- First gear of a servo's reduction, driven by a small brushed motor that keeps reversing at up to 16,500 rpm. Stall torque is 2.6 mN·m.
- Motor shaft: 1.0 mm h6, standing 1.2 mm out of the motor's bearing boss. Heights count from that boss.
- Mating wheel: acetal, 34 teeth, module 0.3, 20°, profile shift −0.55, 6.15 mm from the shaft. Its face runs from 0.3 to 1.1 mm.
- Surroundings: a 4 mm bore round the shaft, and a fixed roof at 1.35 mm.
- The finest hob in the shop is module 0.3.
- Quantity: 300,000 a year.

Centres of 6.15 mm at module 0.3 make 41 teeth in the pair, so the pinion has 7. A profile shift of +0.5 thickens its roots and nearly balances the wheel's shift. It measures 2.92 mm over the tips.

The round roots leave only about 0.3 mm of metal over the bore. The tightest fit stretches it by 1.5%, which brass bears by yielding without a crack. Brass also turns and hobs quickly. The blank is turned from bar, broached and then hobbed on its bore, so the teeth run true to the shaft.

The bore is 0.985 mm H6, which is 0.003 to 0.015 mm tight on the shaft. Even the loosest pair presses at about 100 MPa, and 0.1 × 100 × π × 1² × 0.9 / 2 gives some 14 N·mm of grip against 2.6.

At 1.1 mm long it covers the wheel's face and stays 0.1 mm off the boss. A 0.1 mm chamfer starts it on the shaft.

The part in CadQuery (millimetres):

```python
"""Motor pinion. z = 0 is its end toward the motor, 0.1 mm above the bearing boss."""

import cadquery as cq
from math import acos, cos, pi, radians, sin, tan

PRESSURE_ANGLE, BACKLASH = 20, 0.05  # each gear's backlash, in modules
MODULE, COUNT, SHIFT, TIP, FOOT = 0.3, 7, 0.5, 1.46, 0.97
PIN_CHAMFER = 0.1
MOTOR_SHAFT_D = 1.0
PINION_L, PINION_PRESS = 1.1, 0.015
PINION_BORE = MOTOR_SHAFT_D - PINION_PRESS


def gear_outline():
    """Involute toothing with full round roots; a tooth faces +x. Under the base circle the flank is radial."""
    pitch_r = MODULE * COUNT / 2
    base_r = pitch_r * cos(radians(PRESSURE_ANGLE))
    thickness = pi / 2 + 2 * SHIFT * tan(radians(PRESSURE_ANGLE)) - BACKLASH
    step = 2 * pi / COUNT

    def involute(r):
        return tan(acos(base_r / r)) - acos(base_r / r)

    def at(r, angle):
        return r * cos(angle), r * sin(angle)

    radii = [base_r + (TIP - base_r) * share for share in (0, 0.04, 0.16, 0.36, 0.64, 1)]
    flank = [(r, thickness / COUNT + involute(pitch_r) - involute(r)) for r in radii]
    foot_angle = flank[0][1]

    outline = cq.Workplane("XY").moveTo(*at(FOOT, -foot_angle))
    for k in range(COUNT):
        middle = k * step
        rising = [at(r, middle - half) for r, half in flank]
        falling = [at(r, middle + half) for r, half in reversed(flank)]
        outline = (
            outline.lineTo(*rising[0])
            .spline(rising[1:], includeCurrent=True)
            .threePointArc(at(TIP, middle), falling[0])
            .spline(falling[1:], includeCurrent=True)
            .lineTo(*at(FOOT, middle + foot_angle))
            .tangentArcPoint(at(FOOT, middle + step - foot_angle), relative=False)
        )
    return outline.close()


pinion = (
    gear_outline()
    .extrude(PINION_L)
    .faces("<Z")
    .workplane(origin=(0, 0, 0))
    .cskHole(PINION_BORE, PINION_BORE + 2 * PIN_CHAMFER, 90)
)

result = pinion
```
